A small twin roller holds up the top run of a rubber track. Its bearing hub needs a support on the track frame's beam.

- Beam: steel square tube, 60 mm wide, flat top. The support stands on the middle of its width.
- Hub: steel, 42 mm outside diameter where it is held, 68 mm long, axis level and square to the beam, 27 mm above the beam's top. It is joined permanently to the support at its mid-length.
- Rollers turn on both sides, their inner faces 36 mm from the middle.
- The belt's inner face runs 55 mm above the hub's axis.
- Load: the weight of the belt's whole upper run, 90 N, taken five times for jolts; some sideways push from the belt's guide lugs.
- Mud, water and grit.
- 100 a year.

This is a flat 6 mm S235 plate standing across the hub's axis, laser cut and welded to the beam and the hub. It needs no folding or machining.

The plate ends at the height of the hub's axis. It forms a half-round cradle of 42.5 mm for the 42 mm hub, so the hub lies in place at the right height while it is welded. About 5.7 mm of metal remains under the hub.

The downward load is small. Sideways push is the harder case, because it bends the plate about its thin direction. The foot is therefore 96 mm long, more than twice the hub's diameter, which gives a long weld on the beam. From there the edges slope in to 60 mm at the top.

The part in build123d (millimetres):

```python
"""Roller saddle, drawn lying flat: x runs along the beam, y is up, z runs along the hub. The origin is on the hub's axis, at mid-thickness; the beam's top is at y = -27."""

from collections import namedtuple
from functools import cache
from build123d import *

TOP_RUN = 352  # inner face of the upper run
ROLLER_D = 110
ROLLER = (172, TOP_RUN - ROLLER_D / 2)
BOGIE_T = 12
WELD_GAP = 0.5
WheelSet = namedtuple("WheelSet", "bearing bore outer width shoulder waist hub_d plate sleeve_d boss_end thread pitch end")
SETS = {"Wheel": WheelSet("6204", 20, 47, 14, 12, 25, 56, BOGIE_T, 28, 60, 16, 2, 85), "Roller": WheelSet("6002", 15, 32, 9, 17, 19, 42, 6, 20, 50, 12, 1.75, 70)}
BEAM = 60
BEAM_Z = 240


def outline(points):
    """A flat face through (x, y) points; a third number rounds that corner."""
    face = Face(Wire.make_polygon([p[:2] for p in points]))
    for x, y, r in (p for p in points if len(p) == 3):
        face = face.fillet_2d(r, [face.vertices().sort_by_distance((x, y, 0))[0]])
    return face if face.normal_at().Z > 0 else -face


@cache
def make_roller_saddle():
    k, foot = SETS["Roller"], BEAM_Z + BEAM / 2 - ROLLER[1]
    with BuildPart() as saddle:
        with BuildSketch():
            add(outline([(-48, foot), (48, foot), (48, foot + 8, 4), (30, 0, 3), (-30, 0, 3), (-48, foot + 8, 4)]))
            Circle(k.hub_d / 2 + WELD_GAP / 2, mode=Mode.SUBTRACT)
        extrude(amount=k.plate / 2, both=True)
    return saddle.part


result = make_roller_saddle()
```
